Four levers a year, for a gripper that lifts a row of wrapped food. Two levers on a 6 mm shaft carry one long blade between them and swing it 10 degrees.

Put zero at the shaft's axis, x outward and z up. The shaft has a flat 2.4 mm from its axis, 6 mm long, facing 60 degrees above +x; it must drive the lever without slip. The blade is a 15 x 15 x 1.5 mm angle. Its inner corner is at x = 32.5, z = -93, its back upright outside the lever and its lip pointing inward beneath it. An M3 screw comes through the back at z = -85.

Along the shaft there are 6 mm for each lever. Blocked, the motor may put 2 N m on a single one.

Flat, 6 mm thick and cranked: the lever is laser-cut from 6061-T6, and only its hole and threads need a jig afterwards. It tapers from a 16 mm round eye at the shaft to 6 mm at a knee, then drops straight for 29 mm. That upright foot stands in the blade's corner and gives its back a flat to bear on.

The thickness uses all the room, because two M3 threads run in the plane of the plate and keep 1.5 mm of metal on either side. One takes the blade's screw; the other is for a set screw on the shaft's flat. The shaft hole is reamed to 6 mm.

With 2 N m on one lever the foot sees 2 / 0.093 = 21.5 N. At the knee that makes 0.62 N m on a 6 x 6 section, 17 MPa.

The part in CadQuery (millimetres):

```python
"""Jaw lever. It reaches round the goods. Drawn flat: the brief's z is y here, and z runs along the shaft from the middle of the plate."""

import math
import cadquery as cq

CROSS_Z = 405
CRATE_FLOOR = 12
CRATE_AT = (107, -40, CROSS_Z + 10)
RICE_W = 80
RICE_R = 14
Z_RANGE = (-192.5, 7.5)
ROW_LOW = CRATE_AT[2] + CRATE_FLOOR - Z_RANGE[0]  # at the bottom of its stroke the row stands on the crate's floor
JAW_SHAFT_D = 6
JAW_SHAFT_X = 15
JAW_SHAFT_Z = 715
LEVER_T = 6
BLADE = 15
BLADE_T = 1.5
BLADE_UP = 1
BLADE_SCREW_Z = 8
LEVER_SCREW_ANGLE = 60
BLADE_TIP = RICE_W / 2 - RICE_R + math.sqrt(RICE_R ** 2 - (RICE_R - BLADE_UP - BLADE_T) ** 2)
LEVER_FOOT = (BLADE_TIP + BLADE - BLADE_T - JAW_SHAFT_X, ROW_LOW + BLADE_UP + BLADE_T - JAW_SHAFT_Z)  # the corner that stands in the blade's angle
LEVER_W, LEVER_KNEE_Z = 6, -64


def rim(r, z, angle):
    """The plane that touches a cylinder about z at that height and angle."""
    x, y = math.cos(math.radians(angle)), math.sin(math.radians(angle))
    return cq.Plane(origin=(r * x, r * y, z), xDir=(0, 0, 1), normal=(x, y, 0))


def tapped(plane, m, depth):
    """Metric threads at their major diameter."""
    return cq.Workplane(plane).circle(m / 2).extrude(-depth)


def egg(plane, a, ra, b, rb):
    """Two circles and their common tangents."""
    along = math.atan2(b[1] - a[1], b[0] - a[0])
    lean = math.acos((ra - rb) / math.dist(a, b))

    def at(centre, r, angle):
        return (centre[0] + r * math.cos(angle), centre[1] + r * math.sin(angle))

    return (
        plane.moveTo(*at(a, ra, along - lean))
        .lineTo(*at(b, rb, along - lean))
        .threePointArc(at(b, rb, along), at(b, rb, along + lean))
        .lineTo(*at(a, ra, along + lean))
        .threePointArc(at(a, ra, along + math.pi), at(a, ra, along - lean))
        .close()
    )


out, low = LEVER_FOOT
base = cq.Workplane("XY", origin=(0, 0, -LEVER_T / 2))

arm = egg(base, (0, 0), 8, (out - LEVER_W / 2, LEVER_KNEE_Z), LEVER_W / 2).extrude(LEVER_T)
foot = (
    cq.Workplane("XY", origin=(0, 0, -LEVER_T / 2))
    .center(out - LEVER_W / 2, (low + LEVER_KNEE_Z) / 2)
    .rect(LEVER_W, LEVER_KNEE_Z - low)
    .extrude(LEVER_T)
)
shaft_hole = cq.Workplane("XY").circle(JAW_SHAFT_D / 2).extrude(LEVER_T / 2, both=True)
blade_plane = cq.Plane(origin=(out, low + BLADE_SCREW_Z, 0), xDir=(0, 1, 0), normal=(1, 0, 0))

lever = (
    arm.union(foot)
    .cut(shaft_hole)
    .cut(tapped(blade_plane, 3, LEVER_W))
    .cut(tapped(rim(8, 0, LEVER_SCREW_ANGLE), 3, 6))
)

result = lever
```
